This is the cross bar of a folding pull-up bar, which users grip close together or wide apart.

- It lies in two saddles for 25 mm round stock, 520 mm apart. A vertical M10 bolt passes through the bar at each saddle and is tightened on top.
- An eye's 8 mm wire shank passes vertically through the middle and is fixed there. It carries 785 N.
- Four grips, 135 mm long: two near the middle, two at the ends. The end grips slope down 10 to 20 degrees, with hands at least 750 mm apart. Overall width is 1,100 mm at most.
- Each hand pulls down 590 N, at worst 45 mm from a grip's end. Nothing may bend for good at 1.5 times that.
- Sweat and damp air. 20,000 a year.

The bolt holes sit where the wide grips bend the bar most, so the section there decides. I choose 25 × 4 mm tube in S355. Drilled 10.5 mm, it keeps a modulus of 539 mm³. A hand near the tip pulls 180 mm outside the hole, giving 590 × 180 / 539 = 197 MPa, or 296 MPa at 1.5 times, against 355. A 2.5 mm wall would reach 369 MPa; a solid bar adds only 9% to the modulus for nearly twice the mass.

At the middle, the 8.2 mm eye hole leaves 673 mm³, and the eye's load gives 785 × 520 / 4 / 673 = 152 MPa.

The ends droop 15 degrees. Their straights are 171 mm long, enough for a 135 mm grip, and put the hands about 834 mm apart. The bends start 304 mm from the middle, clear of the holes at 260 mm. Their 50 mm radius, two diameters, suits draw bending. The holes are drilled afterwards in a jig, and the bar is powder coated once the eye is on.

CAD program (FreeCAD, mm):

```python
"""Bar."""

import FreeCAD as App
import Part
from FreeCAD import Vector
from math import cos, radians, sin

SPAN = 520  # between the saddles' centres
M10_HOLE = 10.5
BAR_D = 25
BAR_WALL = 4  # thick, for the clamp bolts' holes beside the overhanging ends
BAR_HALF, BAR_DROOP, BAR_BEND_R, BAR_END = 304, 15, 50, 171  # half the middle straight; each end's straight
EYE_HOLE = 8.2

droop = radians(BAR_DROOP)
bend_x = BAR_HALF + BAR_BEND_R * sin(droop)
bend_z = BAR_BEND_R * (cos(droop) - 1)
mid_x = BAR_HALF + BAR_BEND_R * sin(droop / 2)
mid_z = BAR_BEND_R * (cos(droop / 2) - 1)
tip_x = bend_x + BAR_END * cos(droop)
tip_z = bend_z - BAR_END * sin(droop)

path = Part.Wire([
    Part.makeLine(Vector(-tip_x, 0, tip_z), Vector(-bend_x, 0, bend_z)),
    Part.Arc(Vector(-bend_x, 0, bend_z), Vector(-mid_x, 0, mid_z), Vector(-BAR_HALF, 0, 0)).toShape(),
    Part.makeLine(Vector(-BAR_HALF, 0, 0), Vector(BAR_HALF, 0, 0)),
    Part.Arc(Vector(BAR_HALF, 0, 0), Vector(mid_x, 0, mid_z), Vector(bend_x, 0, bend_z)).toShape(),
    Part.makeLine(Vector(bend_x, 0, bend_z), Vector(tip_x, 0, tip_z)),
])


def sweep_circle(radius):
    circle = Part.makeCircle(radius, Vector(-tip_x, 0, tip_z), Vector(cos(droop), 0, sin(droop)))
    return path.makePipeShell([Part.Wire([circle])], True, False)


bar = sweep_circle(BAR_D / 2).cut(sweep_circle(BAR_D / 2 - BAR_WALL))

clamp_holes = [
    Part.makeCylinder(M10_HOLE / 2, 2 * BAR_D, Vector(x, 0, -BAR_D))
    for x in (-SPAN / 2, SPAN / 2)
]
eye_hole = Part.makeCylinder(EYE_HOLE / 2, 2 * BAR_D, Vector(0, 0, -BAR_D))

result = bar.cut(clamp_holes).cut(eye_hole)
Part.show(result)
```
